The plate behind a bandsaw's upper wheel carries the whole tensioning gear.

Datum: x = 0 at the wheel's axis, z = 0 at the floor; the plate's rear face is at y 115.

- Welded to the column at x -240, the side wall at x 269, the roof at z 1,897, and a floor at z 1,368 under the axis that rises 6.3 degrees to the right.
- A guide-post bracket fills x 196 to 266, z 1,410 to 1,516, and passes through the plate's plane.
- The bracket is screwed to a hood behind the plate. The hood's 4 mm top, z 1,521 to 1,525, is welded to the plate's rear face from x 192 to 269.
- A 49.9 mm cam drum turns through the plate at x 0, z 1,410. Its housing, welded behind, brings in 5.5 kN downwards.
- A 20 mm threaded boss, welded in at x 45, z 1,545, is pushed back with 1.4 kN.
- Two M12 eye bolts at x ±69.5, z 1,720 together pull forward with 1.4 kN.
- A nut 140 mm wide slides on the front face between z 1,441 and 1,502.
- Welded to the front: two ribs at x ±100, a box beam above z 1,750, and a guide for the tension screw's seat, within x ±34 and z 1,378 to 1,438.
- 400 a year.

All the tension loads meet here, so the plate is 6 mm S235, laser cut in one piece and welded along its edges. It has no bends: a flat front face is what the sliding nut needs, and the ribs add the stiffness.

The outline follows the neighbours. The lower edge slopes at 6.3 degrees with the floor. The lower right corner is cut away from x 195, up to z 1,521, which clears the post bracket by 1 mm at its side and 5 mm above.

The holes are sized for what passes through. The drum has 50.5 mm, so it runs in its own bearings and not on the plate. The boss has 20.4 mm, enough to drop in before welding. The eye bolts have 12.5 mm. The drum's hole ends at z 1,435 and the boss's begins at z 1,535, so the nut always slides on unbroken plate. No threads are cut in the plate.

The part in CadQuery (millimetres):

```python
"""Upper back."""

from math import radians, tan
import cadquery as cq

SHEET = 3
PLATE = 6
HEIGHT = 1900
DEPTH = 115
RIGHT = 272
COLUMN_X = -240
SIDE = RIGHT - SHEET
CEILING = HEIGHT - SHEET
FLOOR_Z, FLOOR_SLOPE = 1368, 6.3
PIVOT_Z = 1720
ROD_X = 45
EYE_X = 69.5
TIE_Z = 1539
TIE_T = 12
TRACK_Z = TIE_Z + TIE_T / 2
TRACK_BOSS = (20, 13)
CAM_Z = 1410
CAM_D = 50
BOX_X = (196, 266)
HOOD_T, HOOD_TOP = 4, 1525


def floor_z(x):
    return FLOOR_Z + x * tan(radians(FLOOR_SLOPE))


notch = BOX_X[0] - 1, HOOD_TOP - HOOD_T
result = (
    cq.Workplane("XZ", origin=(0, DEPTH, 0))
    .polyline([
        (COLUMN_X, floor_z(COLUMN_X)),
        (notch[0], floor_z(notch[0])),
        notch,
        (SIDE, notch[1]),
        (SIDE, CEILING),
        (COLUMN_X, CEILING),
    ])
    .close()
    .pushPoints([(0, CAM_Z)])
    .circle((CAM_D + 0.5) / 2)
    .pushPoints([(ROD_X, TRACK_Z)])
    .circle((TRACK_BOSS[0] + 0.4) / 2)
    .pushPoints([(-EYE_X, PIVOT_Z), (EYE_X, PIVOT_Z)])
    .circle(12.5 / 2)
    .extrude(PLATE)
)
```
